- Job: keep hands and a loose hose pack off the cables that rise between two motors on a robot's turret.
- Datum: a point on the flat seat; x forward, y outward, z up.
- Seat: two M6 threads, 13 mm deep, at x −40 and 10, y 20.
- Motor A stands on the seat's plane: 130 mm square with 22 mm corner radii, axis at x −126, y −80, 185 mm high. It is withdrawn upward.
- Motor B lies along y: 130 mm square, axis at x 75, z 115, from y −75 to 110. It is withdrawn outward.
- Both motors should come out with the guard in place.
- Motor leads bulge out to y 100. A 22 mm loom climbs away toward −y, passing z 220 near y −85.
- Load: knocks only. The turret swings 340° in a welding shop.
- Twelve a year.

The cables need a shield on their outer side and above, but a way out toward −y. One bent strip does this: a foot, a slope outward, an upright and a roof that reaches back inward.

Its outline changes width along its length, so at twelve a year I print it in PA12 powder, with no mould or bending tool. The strip is 5 mm thick throughout, and a rib stiffens it.

The upright's inner face is at y 130, 30 mm outside the leads. The foot is about 80 mm wide to take both screws. The strip narrows to 55 mm at z 60 and ends at x −5, 15 mm beside motor B, which can then slide out.

The roof's underside is at z 217, 32 mm above motor A, and widens to 120 mm. Its inner corner is cut off obliquely; otherwise it would overhang motor A. The cut leaves about 6 mm for lifting that motor out.

A flat strip would be too limp for this job. With PA12's modulus of about 1700 MPa, each newton pushing inward at the roof would move it almost 5 mm: some 6 N would press it onto the loom, and about 25 N would press the upright onto the leads. So a rib runs along the inner side, 10 mm thick and 20 mm high, at x −20 to −10. It starts on the foot, between the screws, and follows the slope, the upright and the roof to y −20, short of the loom.

An inward push of 100 N at the roof, in line with the rib, moves the roof about 15 mm and the upright about 4 mm beside the leads, which the rib clears by 10 mm at rest. The roof ends at y −40, about 30 mm short of the loom, so that push doesn't reach it. At the far top corner the same push also twists the strip and moves the corner some 60 mm, but no cable is within its reach.

CAD program (build123d, mm):

```python
"""Cable guard. A strip that rises from the turret beside motor B and reaches inward at its top."""

from build123d import *

EX, EY, EZ = Vector(1, 0, 0), Vector(0, 1, 0), Vector(0, 0, 1)
HERE, CENTRE, CUT = Location(), [(0, 0)], Mode.SUBTRACT


def at(x, y, z, up=EZ, along=None):
    """A place whose z points along up; on an upright face its y points to the sky."""
    return Location(Plane((x, y, z), x_dir=along or (EX if abs(up.Z) > 0.99 else EZ.cross(up)), z_dir=up))


def pair(apart, x=0, y=0):
    return [(x - apart / 2, y), (x + apart / 2, y)]


CLEAR = {3: 3.4, 4: 4.5, 5: 5.5, 6: 6.6, 8: 9, 10: 11, 12: 13.5, 16: 17.5, 20: 22}
GUARD_SCREWS = pair(50, -15, 20)


def outline(*points):
    """A polygon; a third number rounds that corner."""
    with BuildSketch() as sketch:
        Polygon(*[p[:2] for p in points], align=None)
        for x, y, radius in (p for p in points if len(p) == 3):
            fillet(sketch.vertices().sort_by_distance((x, y, 0))[0], radius)
    return sketch.sketch


def discs(d, points=CENTRE):
    with BuildSketch() as sketch:
        with Locations(*points):
            Circle(d / 2)
    return sketch.sketch


def prism(sketch, z0, z1, place=HERE, mode=Mode.ADD):
    extrude(place * Pos(0, 0, z0) * sketch, z1 - z0, mode=mode)


with BuildPart() as part:
    prism(outline((0, 0), (42, 0, 12), (135, 60, 12), (135, 222, 12), (-40, 222), (-40, 217), (130, 217, 7), (130, 63, 7), (40.5, 5, 7), (0, 5)), -130, 30, at(0, 0, 0, EX))
    prism(outline((0, 4), (41, 4), (131, 62), (131, 218), (-20, 218), (-20, 197), (110, 197, 10), (110, 74, 10), (34.5, 25, 10), (0, 25)), -20, -10, at(0, 0, 0, EX))  # rib, 20 high, rooted 1 deep in the strip
    prism(outline((-55, -1), (25, -1), (-5, 60), (-5, 223), (-125, 223), (-125, 205), (-60, 60)), -140, 70, at(0, 0, 0, -EY), Mode.INTERSECT)
    prism(outline((-130, 122), (-130, -70), (-35, -70)), 200, 230, mode=CUT)
    prism(discs(CLEAR[6], GUARD_SCREWS), 0, 5, mode=CUT)

result = part.part
```
